- Side wall of a toy catapult; 60,000 a year. Datum: platform pivot; u forward, v up, mm.
- A 4 mm slider plate crosses the wall at v 24. It covers u −34 to −9.5 when forward and travels 55 back. The wall stops it both ways; about 9 g arrive at 5.5 m/s, shared by two walls.
- All other plates are 2.5 thick. Slots suit that; their sizes are nominal, with 0.2 of play added.
- Floor, top at v 17, from u −88.8 to 15.3 at the wall: slots 24 long at u −21, 10 at −57.
- Deck, top at v 10.8: slot 15 at u −21, 2.2 bridge at −20.
- Shelf at v 32.25: its tabs, 24 long, enter at u −68 and −17. From u 2.7 forward it lies over the wall.
- Roof strip, underside v 45: slots 24 at u −91 (2.2 bridge at −87.5), 6 at −5.
- Rear plate at u −108: slot 14 high at v 21.5.
- Bottom plate, top at v −5: slot 15 at u −98.5.
- Flat trigger axle, 9 × 4, at (−100.5, 4).
- No glue or tools.

This wall ties six plates together and guides the slider. Laser-cut 2.5 mm MDF puts all those positions in one cut.

The slider's race is 4.4 mm high, 0.2 mm clear above and below, and 79.5 mm long. Its closed ends are the stops. They are bare board: the two walls share ½ × 0.009 × 5.5² = 0.14 J. At the front there are 32 mm of board ahead of the blow. The strips above and below the race are 4.7 and 4.8 mm high.

At u −21 one tab does two jobs. It passes the floor, takes a rubber ring in the 3.7 mm gap, then narrows and goes on through the deck to a second ring. The tabs at u −57 and −5 only locate, so they are plain.

A leg at the rear reaches down to v −5 and carries the trigger's axle and the bottom plate. Ahead of u 2.5 the wall drops to the shelf's underside.

The part in CadQuery (millimetres):

```python
"""Wall."""

import cadquery as cq

THIN, THICK = 2.5, 4.0
PLAY = 0.2  # a slot is this much larger than its tab
RUN = 0.2  # gap a side between faces that guide each other
RING_HIGH = 2.0
NOTCH, TAB_HEAD, TAB_ROUND = 0.8, 2.5, 1.5
LONG_TAB, SHORT_TAB, TAB_GAP = 24.0, 15.0, 2.2
UP = 90
LEFT = 180
DOWN = 270
DECK_UNDER = 8.3
DECK_TOP = DECK_UNDER + THIN
FLOOR_UNDER = 14.5
FLOOR_TOP = FLOOR_UNDER + THIN
CHANNEL = 14.0  # takes a 13 mm foam dart
WALL_REAR, WALL_BROW, WALL_FRONT, WALL_TOE, WALL_TOP = -108.0, 2.5, 23.0, 15.5, 45.0
LEG_FRONT, LEG_UNDER = -89.0, -5.0
SHELF_UNDER = FLOOR_TOP + CHANNEL
SHELF_MID = SHELF_UNDER + THIN / 2
WING_V, RACE_REAR, RACE_FRONT = 24.0, -89.0, -9.5
# Tabs: x, y, way, wide, split, head
TOP_TAB = (-91.0, WALL_TOP, UP, LONG_TAB, 3.5)
BROW_TAB_AT, BROW_TAB = -5.0, 6.0
REAR_TAB = (WALL_REAR, 21.5, LEFT, 14.0, None, 2.0)  # notched, but it needs no ring
FLOOR_TAB = (-21.0, FLOOR_TOP, DOWN, LONG_TAB, None, FLOOR_UNDER - RING_HIGH - DECK_TOP)
DECK_TAB = (FLOOR_TAB[0], DECK_TOP, DOWN, SHORT_TAB, -1.0)
HEEL_TAB_AT, HEEL_TAB = -57.0, 10.0
LEG_TAB = ((WALL_REAR + LEG_FRONT) / 2, LEG_UNDER, DOWN, SHORT_TAB)
SHELF_TABS_AT = [(-68.0, SHELF_MID), (-17.0, SHELF_MID)]
PIVOT_U = -100.5
PIVOT_V = 4.0
AXLE_WIDE = 9.0


def outline(*corners):
    """A polygonal plate; a third number rounds that corner."""
    plate = (
        cq.Workplane("XY", origin=(0, 0, -THIN / 2))
        .polyline([c[:2] for c in corners])
        .close()
        .extrude(THIN)
    )
    for x, y, radius in (c for c in corners if len(c) == 3):
        plate = plate.edges(cq.selectors.NearestToPointSelector((x, y, 0))).fillet(radius)
    return plate


def about_y(*half):
    return outline(*half, *[(-c[0], *c[1:]) for c in reversed(half) if c[0]])


def add_tab(body, x, y, way, wide, split=None, head=TAB_HEAD):
    """A tab with a notch on each edge for its ring."""

    def at_root(shape):
        return shape.rotate((0, 0, 0), (0, 0, 1), way - UP).translate((x, y, 0))

    half, neck, low = wide / 2, wide / 2 - NOTCH, THIN
    high, tip = low + RING_HIGH, low + RING_HIGH + head
    tab = about_y((half, -1), (half, low), (neck, low), (neck, high), (half, high), (half, tip, TAB_ROUND))
    body = body.union(at_root(tab))
    if split is not None:
        gap = TAB_GAP / 2
        slit = about_y((gap, 0), (gap, tip - 0.8), (gap + 0.8, tip), (gap + 0.8, tip + 1))
        body = body.cut(at_root(slit.translate((split, 0, 0))))
    return body


brow, heel = BROW_TAB / 2, HEEL_TAB / 2
wall = outline(
    (WALL_REAR, LEG_UNDER), (LEG_FRONT, LEG_UNDER), (LEG_FRONT, FLOOR_TOP),
    (HEEL_TAB_AT - heel, FLOOR_TOP), (HEEL_TAB_AT - heel, FLOOR_UNDER - 1.5, 1),
    (HEEL_TAB_AT + heel, FLOOR_UNDER - 1.5, 1), (HEEL_TAB_AT + heel, FLOOR_TOP),
    (WALL_TOE, FLOOR_TOP), (WALL_TOE, FLOOR_UNDER - 0.5, 1.5),
    (WALL_FRONT, FLOOR_UNDER - 0.5, 2), (WALL_FRONT, SHELF_UNDER, 2),
    (WALL_BROW, SHELF_UNDER), (WALL_BROW, WALL_TOP, 1.5),
    (BROW_TAB_AT + brow, WALL_TOP), (BROW_TAB_AT + brow, WALL_TOP + THIN, 0.8),
    (BROW_TAB_AT - brow, WALL_TOP + THIN, 0.8), (BROW_TAB_AT - brow, WALL_TOP),
    (WALL_REAR, WALL_TOP, 1),
)
for tab in (TOP_TAB, FLOOR_TAB, DECK_TAB, LEG_TAB, REAR_TAB):
    wall = add_tab(wall, *tab)

race = (
    cq.Workplane("XY")
    .center((RACE_REAR + RACE_FRONT) / 2, WING_V)
    .rect(RACE_FRONT - RACE_REAR, THICK + 2 * RUN)
    .extrude(THIN, both=True)
)
shelf_slots = (
    cq.Workplane("XY")
    .pushPoints(SHELF_TABS_AT)
    .rect(LONG_TAB + PLAY, THIN + PLAY)
    .extrude(THIN, both=True)
)
pivot_slot = (
    cq.Workplane("XY")
    .center(PIVOT_U, PIVOT_V)
    .rect(AXLE_WIDE + PLAY, THICK + PLAY)
    .extrude(THIN, both=True)
)

result = wall.cut(race).cut(shelf_slots).cut(pivot_slot)
```
